Three a year are needed of an outrigger that carries a satellite survey antenna beside a rover's deck. It starts at the outer face of an upright aluminium post, 30 mm square. The antenna's axis is vertical and 102 mm out from that face. Its stud has a 20 mm shoulder, which should sit 10 mm below the post's top, and an M10 tail that reaches 34 mm further down for a lock nut. Antenna and stud weigh 0.7 kg; somebody may also push the antenna with 100 N in any direction, 85 mm above the shoulder. It stands in the weather.

A push decides the strength, as the antenna itself weighs only 0.7 kg. The load acts 102 mm out from the post and 95 mm above the arm's middle, so in its worst slant 100 N x 139 mm gives 14 Nm. A 20 x 20 x 2 mm box section takes this at 18 MPa. A sideways push on the antenna adds about 9.5 Nm of twist, or 7 MPa, which a closed section bears well. Both are low even for 6061 softened by welding.

The arm is sawn from stock, drilled and welded by its square end to the post, then coated with it. It is 118 mm long, so 16 mm of tube remains beyond the stud's axis and the nut bears fully.

One 11 mm hole goes through both walls. With 20 mm of section on the 34 mm tail, 14 mm is left for the lock nut. There is no sleeve inside, so the nut may only be nipped up; a hard pull would draw the 2 mm walls together.

The model, in CadQuery:

```python
"""Antenna arm."""

import cadquery as cq

CLEAR = {3: 3.4, 4: 4.5, 5: 5.5, 6: 6.6, 8: 9, 10: 11, 12: 13, 16: 17}
DECK_W = 796
ALU_WALL = 2
ANTENNA_X = 500
ANTENNA_ARM = 20

result = (
    cq.Workplane("YZ")
    .rect(ANTENNA_ARM, ANTENNA_ARM)
    .rect(ANTENNA_ARM - 2 * ALU_WALL, ANTENNA_ARM - 2 * ALU_WALL)
    .extrude(ANTENNA_X - DECK_W / 2 + 16)
    .cut(
        cq.Workplane("XY", origin=(ANTENNA_X - DECK_W / 2, 0, -ANTENNA_ARM / 2))
        .circle(CLEAR[10] / 2)
        .extrude(ANTENNA_ARM)
    )
)
```
